The camera of a small drone sits in a two-piece head that tilts 90° downward. You have the front piece. It must protect the lens when the aircraft noses into grass.

Datum: the tilt axis, which is x; distances forward from it; z up. The rear piece meets yours in the plane of the axis. It is 19.2 wide and 16 high there, and its 4 mm trunnions lie half in your piece. Two 1.4 mm screws come from behind at (5.9, 3.7) and (−5.9, −3.7), and reach 6.4 forward.

The camera's board, 15.6 × 11.4, has its front face 2.4 forward. An 8 mm square housing reaches 6.4, and the 6.8 mm lens barrel 10.9. The brackets on either side leave 20 mm. 50,000 a year.

The lens ends 10.9 mm ahead of the axis, so I let the face stand at 11.8. Its rim then meets a tabletop 0.9 mm before the lens barrel does. Grass is another matter: a blade narrower than the 6.9 mm bore passes the rim and would strike the lens. So a window of toughened glass, 10 mm across and 0.4 thick, is glued on the raised ring round the bore and closes it. The ring's front stands at 11.3, so the window clears the lens barrel by 0.4 and ends at 11.7, still behind the rim.

From the rim the face falls toward the lens in seven steps of 0.16 mm. A raised ring, 10.4 mm across, surrounds the 6.9 mm bore. The front wall starts 2.3 mm thick, so about 1.2 mm remains under the deepest step. Other walls are 1.1.

The piece is 19.2 mm wide at the axis and 18.6 at the face, and its height falls from 16 to 15.2. It clears the brackets and leaves the mould easily. Half-round seats of 4.1 mm take the trunnions.

Two bosses come back to the board's front face, 2.4 mm ahead of the axis. The screws clamp the board against them, which sets the lens in depth without a separate holder.

ABS moulds crisp steps and a good visible surface, and the loads here are slight. The core forms the inside from behind. The screws end at 6.4, but holes that stopped at 7.4 would leave the bosses solid for 3.6 mm up to the face, where the wall is only 1.5, and the face would sink over them. So the holes run on to 9.5, the back of that wall, and the bosses are tubes all the way, with walls of 1.1 at the face and just under 1.0 at the board.

CAD program (FreeCAD, mm):

```python
"""Camera front. Built about the tilt axis. Its face falls to the lens in ridges."""

import math
import FreeCAD as App
import Part
from FreeCAD import Vector

SIDES = (1, -1)
DRAFT = 1.0
ST14 = (1.4, 2.7, 1.16, 1.1, 1.6)
SHANK, HEAD, HEAD_H, PILOT, CLEAR = range(5)
HEAD_W, HEAD_R, HEAD_L, HEAD_WALL, FACE_H, FACE_R = 19.2, 8, 11.8, 1.1, 15.2, 3.2
LENS_D, LENS_RING_D, RIDGE_PITCH, RIDGE_STEP, RIDGES = 6.8, 10.4, 0.62, 0.16, 6
TRUNNION_D = 4
HEAD_SCREW = (5.9, 3.7)
SENSOR_Y = -2.4
HEAD_SCREWS = [(side * HEAD_SCREW[0], side * HEAD_SCREW[1]) for side in SIDES]


def box_outline(w, h, y, radius):
    """A rectangle with round corners, upright at y."""
    x, z, mid = w / 2, h / 2, radius * (1 - math.sqrt(0.5))
    arcs = []
    for i, j in ((-1, -1), (1, -1), (1, 1), (-1, 1)):
        ends = [Vector(i * (x - radius), y, j * z), Vector(i * x, y, j * (z - radius))]
        if i * j > 0:
            ends.reverse()
        arcs.append((ends[0], Vector(i * (x - mid), y, j * (z - mid)), ends[1]))
    edges = []
    for n, arc in enumerate(arcs):
        edges.append(Part.LineSegment(arcs[n - 1][2], arc[0]).toShape())
        edges.append(Part.Arc(*arc).toShape())
    return Part.Wire(edges)


def pegs(places, d, z0, z1, draft=0):
    """Round bosses or holes of diameter d from z0 to z1 in front of the tilt axis, which draft narrows toward z1."""
    height, way = abs(z1 - z0), Vector(0, -math.copysign(1, z1 - z0), 0)
    tip = d / 2 - height * math.tan(math.radians(draft))
    seats = [Vector(x, -z0, z) for x, z in places]
    if draft:
        return [Part.makeCone(d / 2, tip, height, s, way) for s in seats]
    return [Part.makeCylinder(d / 2, height, s, way) for s in seats]


def head_loft(wall=0):
    front = HEAD_L - wall * 2.1
    sections = [box_outline(w - 2 * wall, h - 2 * wall, -y, max(r - wall, 0.3)) for y, w, h, r in ((0, HEAD_W, 2 * HEAD_R, 0.8), (front, HEAD_W - 0.6, FACE_H, FACE_R))]
    return Part.makeLoft(sections, True, True)


part = head_loft().cut(head_loft(HEAD_WALL))
field = Part.Face(box_outline(HEAD_W - 2, FACE_H - 1.4, -HEAD_L, FACE_R - 0.7))
for k in range(RIDGES + 1):
    depth = RIDGE_STEP * (k + 1)
    ring = pegs([(0, 0)], LENS_RING_D + 2 * RIDGE_PITCH * (RIDGES + 1 - k), HEAD_L, HEAD_L - depth)[0]
    part = part.cut(ring.common(field.extrude(Vector(0, depth, 0)))).removeSplitter()
# The ring carries the lens window, 10 across and 0.4 thick, which is glued on
part = part.multiFuse(pegs([(0, 0)], LENS_RING_D, HEAD_L - RIDGE_STEP * (RIDGES + 1), HEAD_L - 0.5, 10)).removeSplitter()
part = part.cut(pegs([(0, 0)], LENS_D + 0.1, HEAD_L - 4, HEAD_L))
part = part.multiFuse(pegs(HEAD_SCREWS, 3.3, HEAD_L - 2, -SENSOR_Y, DRAFT)).removeSplitter()
# The holes run on to the front wall, so that the face doesn't sink over solid bosses
part = part.cut(pegs(HEAD_SCREWS, ST14[PILOT], -SENSOR_Y, 9.5))
part = part.cut(Part.makeCylinder((TRUNNION_D + 0.1) / 2, 2 * HEAD_W, Vector(-HEAD_W, 0, 0), Vector(1, 0, 0)))

result = part.removeSplitter()
Part.show(result)
```
